- Shuts the back of a servo motor against dust and water jets (IP65), and is removed for work on the resolver.
- Datum: the face that meets the rear housing; distances run rearward.
- Rear housing: 70 mm square, bore 57 H7 with a 0.8 mm lead-in.
- Four M3 cap screws on a 75 mm circle at 45° enter from behind and clamp cover and housing to the shield in front.
- The turning shaft's tail, 8 mm across, reaches 1.5 mm past the datum. Its nut, 15 mm across, reaches 0.8 mm past. Neither may touch.
- Up to 27 mm of length is free behind the datum.
- It carries no load beyond the screws' clamping force.
- Quantity: 400 a year.

A static O-ring on a register seals this joint, so the cover is turned from 6061-T6 bar and then squared. A flat plate with a gasket would be simpler, but would need even pressure from four screws far apart.

The register is 5 mm long and 0.03 under the bore. Its groove leaves 1.15 mm for a 1.5 mm cord, a squeeze of 23%.

The plate is 5 mm thick. A 52.5 mm pocket goes 2.5 mm into it, which leaves a 2.5 mm floor and 1 mm of clearance behind the shaft's tail. The screw heads sink 3.2 mm into the corners, flush with room to spare, over 1.8 mm of metal. The rear edges are chamfered 0.3 mm, and the outside is painted.

The model, in CadQuery:

```python
"""Rear cover."""

import cadquery as cq

FRAME, CORNER_D = 70, 87
COVER_X = 193
END_X = 198
COVER_T = END_X - COVER_X
LEAD_IN, EDGE = 0.5, 0.3
BOLT_CIRCLE = 75
M3_CLEAR = 3.4
CBORE_D = 5.9
CBORE_DEPTH = 3.2
REAR_BORE = 57
REGISTER_L = 5
REGISTER_PLAY = 0.03
ROOM_D = 52.5
GROOVE_W = 2
GROOVE_DEPTH = 1.15
GROOVE_FROM = (REGISTER_L - GROOVE_W) / 2
COVER_FLOOR = 2.5


def register(bore, z, way):
    """Outline of a sealed register for that bore, from its shoulder at z to its tip."""
    r, root = (bore - REGISTER_PLAY) / 2, bore / 2 - GROOVE_DEPTH
    steps = [(r, 0), (r, GROOVE_FROM), (root, GROOVE_FROM), (root, GROOVE_FROM + GROOVE_W), (r, GROOVE_FROM + GROOVE_W),
             (r, REGISTER_L - LEAD_IN), (r - LEAD_IN, REGISTER_L)]
    return [(radius, z + way * along) for radius, along in steps]


def rear_cover_section():
    floor = COVER_T - COVER_FLOOR
    return [(0, floor), (ROOM_D / 2, floor), (ROOM_D / 2, -REGISTER_L), *register(REAR_BORE, 0, -1)[::-1],
            (CORNER_D / 2, 0), (CORNER_D / 2, COVER_T), (0, COVER_T)]


cover = (
    cq.Workplane("XZ")
    .polyline(rear_cover_section())
    .close()
    .revolve(360, (0, 0, 0), (0, 1, 0))
    .intersect(cq.Workplane("XY").box(FRAME, FRAME, 4 * COVER_T))
    .faces(">Z")
    .edges()
    .chamfer(EDGE)
)

cover = (
    cover.faces(">Z")
    .workplane(origin=(0, 0, COVER_T))
    .polarArray(BOLT_CIRCLE / 2, 45, 360, 4)
    .cboreHole(M3_CLEAR, CBORE_D, CBORE_DEPTH)
)

result = cover
```
